- Shields the hydraulic cylinder on top of a demolition arm, right behind the tool, from falling concrete. 150 a year.
- Datum: the cylinder's base pin; x runs towards the rod, y up from the cylinder's axis.
- Cylinder: 65 mm tube, ending at x = 379. A valve block at x = 60 to 92 rises to y = 48. Two hoses leave it backwards. The block holds the load; from it a pipe runs along the tube to a union at x = 335 to 353, which rises to y = 45.
- Two mounting pads with M8 threads, faces at y = 50.5, at x = 189 and 309.
- The base pin's ends stand out 61 mm to one side and 68 mm to the other. The shorter end, at z = -61, has a flush grease nipple in its middle. The cylinder swings about this pin, and the guard with it.
- With the rod in, moving levers come back to x = 386.

The threat comes from above and from the sides, so the guard is a channel, open below, where hoses and dirt can leave. It is one piece of 3 mm S355, laser-cut, bent twice and painted.

The web lies on the two pads, 50.5 mm over the axis, which clears the valve block by about 2.5 mm. Two 9 mm holes take its screws, and the guard comes off without touching the cylinder.

It is 146 mm wide outside and 140 mm inside. That passes the longer pin end with about 2 mm to spare, so the flanges cover the pin as well. Between x = -20 and 290 they reach 42 mm below the axis, past the tube's underside. Towards both ends they slope up. One of them lies over the pin's grease nipple, and the gap of 9 mm lets no grease gun in. So that flange, at z = -70, has a 30 mm hole round x = 0, y = 0, through which the pin is greased with the guard on. The guard swings about the pin, so the hole stays in line with the nipple.

The web runs from x = -55, over the hose fittings, to 365. That is 12 mm past the pipe's union, and stays 21 mm clear of the levers. A guard that ended at x = 335 would leave the whole union bare, and if a stone breaks it, the valve no longer holds the tool.

The part in CadQuery (millimetres):

```python
"""Tilt cylinder guard."""

import cadquery as cq

CLEAR = {3: 3.4, 4: 4.5, 5: 5.5, 6: 6.6, 8: 9, 10: 11, 12: 13.5, 16: 17.5}  # ISO 273, medium
BEND_R = {2: 2, 3: 4, 5: 10, 8: 12}  # inside bend radius for each thickness
RAM_CLOSED = 417
RAM_TUBE = 65
ROD_NECK = 38
RAM_PADS = (70, 190)  # guard screws, back from the gland
PAD_H = 18
GUARD_T = 3

width = 146
skirt = [(-55, 15), (-20, -42), (290, -42), (365, 15)]  # its front end covers the pipe's union
grease_hole = 30  # in line with the base pin, in the flange over its nipple

top = RAM_TUBE / 2 + PAD_H + GUARD_T

# The outside of the guard, with the skirt's corners and the bends rounded
guard = (
    cq.Workplane("XY")
    .polyline([(skirt[0][0], top), *skirt, (skirt[-1][0], top)])
    .close()
    .extrude(width / 2, both=True)
)
guard = guard.edges("|Z and (not >Y) and (not <Y)").fillet(10)
guard = guard.edges("|Z and <Y").fillet(20)
guard = guard.edges("|X and >Y").fillet(BEND_R[GUARD_T] + GUARD_T)

# The space between the flanges
inside = (
    cq.Workplane("XY")
    .box(2 * (RAM_CLOSED + 100), 150, width - 2 * GUARD_T)
    .edges("|X and >Y")
    .fillet(BEND_R[GUARD_T])
    .translate((0, top - GUARD_T - 150 / 2, 0))
)
guard = guard.cut(inside)

screw_holes = (
    cq.Workplane("XZ")
    .pushPoints([(RAM_CLOSED - ROD_NECK - back, 0) for back in RAM_PADS])
    .circle(CLEAR[8] / 2)
    .extrude(-top)
)
guard = guard.cut(screw_holes)

# through the flange at -z alone
guard = guard.cut(cq.Workplane("XY").circle(grease_hole / 2).extrude(-width))

result = guard
```
